- 1,200 a year are needed, eight per tracked robot.
- The piece joins the upper ends of two suspension plates and holds the looped end of an extension spring between them.
- Datum: the middle plane between the plates. Their inner faces lie at ±6.3 mm, each is 3 mm thick, and each has a 5.5 mm hole on the piece's axis.
- The spring's loop is 12 or 13.8 mm inside, of 2 or 2.6 mm wire, and must be free to turn.
- Pull: up to 250 N across the axis, at the middle, varying with every bump.
- It works in the open, with grit and wet.

A 250 N pull in the middle of a 12.6 mm span bends the pin with 250 × 12.6 / 4 = 790 N mm. I choose a 7.8 mm round with an M5 thread right through. Even counted as an empty tube with a 5 mm bore, it sees about 20 MPa. It also passes easily through the smaller 12 mm loop, which can then roll on it as the arm swings.

The length is 12.6 mm, so its square ends set the distance between the plates when a screw from each side draws them up. One through thread is quicker than two blind ones. The loop wears on bare metal where grit gets in, so the pin is stainless 303, which needs no coating that could rub off and turns freely. Both ends have a 0.3 mm chamfer.

The part in build123d (millimetres):

```python
"""Spring pin."""

from build123d import *

ARM_GAP = 12.6
SPRING_PIN_D = 7.8


def half_section(corners):
    """The face to revolve about z, from its corners (diameter, z) or (diameter, z, chamfer)."""
    points, spots = [], [Vector(c[0] / 2, 0, c[1]) for c in corners]
    for k, (corner, spot) in enumerate(zip(corners, spots)):
        neighbours = (spots[k - 1], spots[(k + 1) % len(spots)])
        points += [spot + (n - spot).normalized() * corner[2] for n in neighbours] if len(corner) > 2 else [spot]
    return Face(Wire.make_polygon(points))


def mirrored(half):
    """A turned piece that is the same at both ends, from the corners of its upper half."""
    return half + [(c[0], -c[1], *c[2:]) for c in half[::-1]]


with BuildPart() as pin:
    revolve(half_section(mirrored([(5, ARM_GAP / 2), (SPRING_PIN_D, ARM_GAP / 2, 0.3)])), Axis.Z)

result = pin.part
```
